Inside a motorised prosthetic elbow, the reducer's thin steel cup must be tied to the fork's side plate, with up to 60 N m passing between them. From the plate's bearing face, a 25 × 32 × 4 hinge bearing occupies the first 4 mm and the cup's boss starts at 6.2 mm. That boss is 3.6 mm thick with an 11 mm bore, six M3 holes on a 19 mm circle, and three reamed 4 mm dowel holes on 18 mm. The plate has matching dowel holes, and three M3 screw holes on 19 mm, 30 degrees off the cup's. The motor shaft's front bearing, 4 × 9 × 4, sits from 7.7 to 11.7 mm and floats on a wave washer 0.5 mm high. Greased and enclosed; 60 a year.

Screw friction alone is a poor way to pass 60 N m at such a small radius, so the dowels carry it: 60 / (3 × 0.009) = 2.2 kN each. Each 14 mm dowel runs through the hub from plate to cup, so it presses on the cup's 3.6 mm boss with 2220 / (4 × 3.6) = 154 MPa. In the hub the two opposite pushes, 10 mm apart, tilt it: 6 × 2220 × 10 / (4 × 6.2²) = 870 MPa at the mouths of its hole, or two thirds of that, 580 MPa, once these have yielded a little and the load has spread. Steel quenched and tempered to a yield of 750 MPa bears that, with little to spare. Twelve holes on nearly one circle leave webs of only 1.3 mm, which is why I take 42CrMo4 rather than aluminium.

The outside is turned in steps. A 24.98 mm journal lets the hinge bearing's inner ring slide on, a 27 mm shoulder stops it, and a 10.98 mm pilot centres the cup. The motor bearing sits inside that pilot, in a 9.02 mm seat 4.5 mm deep, so it takes no extra length and leaves the wave washer its 0.5 mm. A 7 mm bore runs on through. The nine M3 threads and three 3.98 mm press holes are made in a jig, so that they line up with plate and cup.

CAD program (OpenSCAD, mm):

```openscad
// Hub. The plate's bearing face lies at z = -31, and the cup and motor lie toward +z.

$fn = 96;
eps = 0.01;

SLIDING = 0.02;  // one ring of each bearing is pressed; the other slides home with this play, so that no press force passes the balls
HINGE_BEARING = [25, 32, 4];
SHAFT_BEARING = [4, 9, 4];
SHAFT_SEAT_R = (SHAFT_BEARING[1] + SLIDING) / 2;
SLIDING_JOURNAL_R = (HINGE_BEARING[0] - SLIDING) / 2;
WAVE_WASHER = [7, 8.8, 0.1, 0.5];  // bore, outside, sheet, fitted height of 0.9 when free: the rotor's front bearing floats on it
NOSE = -31;
CUP_FACE = -24.8;
CUP_BORE = 11;
CUP_PCD = 19;
HUB_PILOT_TOP = -19.3;
HUB_DOWEL = [4, 14];
HUB_DOWEL_PCD = 18;
HUB_PRESS = 0.02;

function polar(radius, angle) = radius * [cos(angle), sin(angle)];

function circle_of(diameter, count, phase = 0) =
    [for (k = [0 : count - 1]) polar(diameter / 2, phase + 360 * k / count)];

function toward(here, other, distance) =
    let (a = [here[0], here[1]], b = [other[0], other[1]])
    a + (b - a) * distance / norm(b - a);

// A closed profile of (r, z) points; a third number is the chamfer at that corner.
function broken(profile) =
    let (n = len(profile))
    [for (i = [0 : n - 1])
        let (here = profile[i])
        each len(here) > 2
            ? [for (other = [profile[(i + n - 1) % n], profile[(i + 1) % n]]) toward(here, other, here[2])]
            : [here]];

module holes(places, r) {
    for (p = places)
        translate([p[0], p[1], NOSE - eps])
            cylinder(r = r, h = HUB_PILOT_TOP - NOSE + 2 * eps);
}

HUB_SCREWS = circle_of(CUP_PCD, 3, 30);
HUB_DOWELS = circle_of(HUB_DOWEL_PCD, 3, 90);
CUP_SCREWS = circle_of(CUP_PCD, 6);
INNER_RING_R = 13.5;
FRONT_BEARING = HUB_PILOT_TOP - SHAFT_BEARING[2];
HUB = [
    [3.5, NOSE],
    [SLIDING_JOURNAL_R, NOSE, 0.3],
    [SLIDING_JOURNAL_R, NOSE + HINGE_BEARING[2]],
    [INNER_RING_R, NOSE + HINGE_BEARING[2]],
    [INNER_RING_R, CUP_FACE, 0.2],
    [CUP_BORE / 2 - 0.01, CUP_FACE],
    [CUP_BORE / 2 - 0.01, HUB_PILOT_TOP, 0.3],
    [SHAFT_SEAT_R, HUB_PILOT_TOP, 0.2],
    [SHAFT_SEAT_R, FRONT_BEARING - WAVE_WASHER[3]],
    [3.5, FRONT_BEARING - WAVE_WASHER[3]]
];

difference() {
    rotate_extrude() polygon(broken(HUB));
    holes(concat(CUP_SCREWS, HUB_SCREWS), 1.5);
    holes(HUB_DOWELS, (HUB_DOWEL[0] - HUB_PRESS) / 2);
}
```
